- Guides a sprung carbon brush onto a turning collector and joins its lead to a cable. Two per machine, 160 a year.
- Datum: the front face of an insulating block, 15 mm thick, with a 29.94 mm bore that the holder sits in firmly.
- In front of the datum: an earthed wall, 12 mm thick, with a 38 mm hole round the holder. The collector's face is at 22 mm.
- Brush: 25 mm across, 22 mm long, 150 A.
- Behind it, a spring 22 mm across, 16 mm long as fitted, pushing with 13 N.
- The brush's lead ends inside the spring in an M6 stud, 16 mm long. A cable lug, 2 mm thick, and an M6 nut go on it from behind.
- Brush dust collects here.

The lengths add up from the collector: 22 mm of brush and 16 mm of spring put the floor 16 mm behind the datum. The floor is 6 mm thick, with a 6.6 mm hole for the stud. That leaves 10 mm of stud for lug and nut, which clamp the current's path straight onto the floor.

Brass conducts and turns well, and the whole piece comes from one bar. The bore is 25.1 mm, so the brush slides freely. It ends 3 mm short of the collector and guides 19 mm of a new brush.

Outside, the rear 22 mm is 30 mm across and knurled to grip the insulating block. It stands 7 mm out behind, for the lug. The front is 34 mm across. Its shoulder seats on the block and takes any pull from the cable, and 2 mm is left between the brass and the earthed wall all round.

Air alone is not enough there: brush dust conducts, and where it settles in an open ring it can bridge the 2 mm and lead current past the block into the wall. So a sleeve of heat-shrink tube covers the whole 19 mm of the front, at most 1 mm thick once shrunk. That still leaves 1 mm to the wall's hole. The sleeve's rear end only butts against the block, so a bead of epoxy round the shoulder's edge, laid just before the holder is pushed in, closes that joint. Dust must then cross 7 mm of sleeve in front of the wall to reach brass.

The model, in build123d, shows the brass alone:

```python
"""Brush holder.

z = 0 is its rear end, 22 mm behind the datum, and z points to the collector.
HOLDER_X (the rear end), WALL_X (the datum) and COLLECTOR_X count from a plane 20 mm behind the rear end.
The knurl isn't drawn, nor are the heat-shrink sleeve over the 34 mm front, at most 1 mm thick, and the epoxy at its rear end.
"""

from build123d import *

LEAD_IN = 0.5  # chamfer on seats, spigots and shaft ends
WALL_X = 42
COLLECTOR_X = 64
BRUSH_D = 25
BRUSH_L = 22
SPRING_FITTED = 16
HOLDER_X, HOLDER_D, HOLDER_FLANGE = 20, 30, 34
CLEARANCE = {3: 3.4, 4: 4.5, 5: 5.5, 6: 6.6, 8: 9, 10: 11}
PZ = (0, 0, 1)
BASE = (Align.CENTER, Align.CENTER, Align.MIN)
CUT = Mode.SUBTRACT


def aim(spot, way):
    """A frame at spot whose z points along way."""
    return Location(Plane(spot, z_dir=way))


def bore(spots, way, d, depth, mode=CUT):
    with Locations(*[aim(spot, way) for spot in spots]):
        Cylinder(d / 2, depth, align=BASE, mode=mode)


def seat(spots, way, d, depth):
    """A fitted bore with its lead-in."""
    bore(spots, way, d, depth)
    with Locations(*[aim(spot, way) for spot in spots]):
        Cone(d / 2 + LEAD_IN, d / 2, LEAD_IN, align=BASE, mode=CUT)


def revolved(points, mode=Mode.ADD):
    """A half section of (radius, z) points, turned about z."""
    with BuildSketch(Plane.XZ) as section:
        Polygon(*points, align=None)
    revolve(section.sketch, Axis.Z, mode=mode)


class Turned:
    """A turned shape from z = start: steps of (diameter, length), or (diameter, length, end diameter) for a taper, outside and inside."""

    def __init__(self, outside, inside=(), start=0, lead_in=LEAD_IN):
        self.outside, self.inside, self.start, self.lead_in = list(outside), list(inside), start, lead_in
        self.end = start + sum(step[1] for step in outside)

    def side(self, steps):
        z, points = self.start, []
        for d, length, *taper in steps:
            points += [(d / 2, z), ((taper[0] if taper else d) / 2, z + length)]
            z += length
        return points or [(0, self.start), (0, self.end)]

    def points(self):
        """The half section, with every outside corner chamfered."""
        ring = [Vector(p) for p in self.side(self.outside) + self.side(self.inside)[::-1]]
        ring = [p for p, before in zip(ring, ring[-1:] + ring) if (p - before).length > 1e-6]
        section = []
        for before, p, after in zip(ring[-1:] + ring, ring, ring[1:] + ring[:1]):
            come, go = p - before, after - p
            if p.X > 0 and come.normalized().cross(go.normalized()).Z > 0.9 and min(come.length, go.length) >= 2.5 * self.lead_in > 0:
                section += [p - come.normalized() * self.lead_in, p + go.normalized() * self.lead_in]
            else:
                section.append(p)
        return [(p.X, p.Y) for p in section]

    def build(self):
        revolved(self.points())


ORIGIN = [(0, 0, 0)]
HOLDER_L = COLLECTOR_X - 3 - HOLDER_X
HOLDER_FLOOR = COLLECTOR_X - BRUSH_L - SPRING_FITTED - HOLDER_X
BRUSH_HOLDER = Turned(
    [(HOLDER_D, WALL_X - HOLDER_X), (HOLDER_FLANGE, HOLDER_L - WALL_X + HOLDER_X)],
    [(0, HOLDER_FLOOR), (BRUSH_D + 0.1, HOLDER_L - HOLDER_FLOOR)],
)

with BuildPart() as holder:
    BRUSH_HOLDER.build()
    seat(ORIGIN, PZ, CLEARANCE[6], HOLDER_FLOOR)

result = holder.part
```
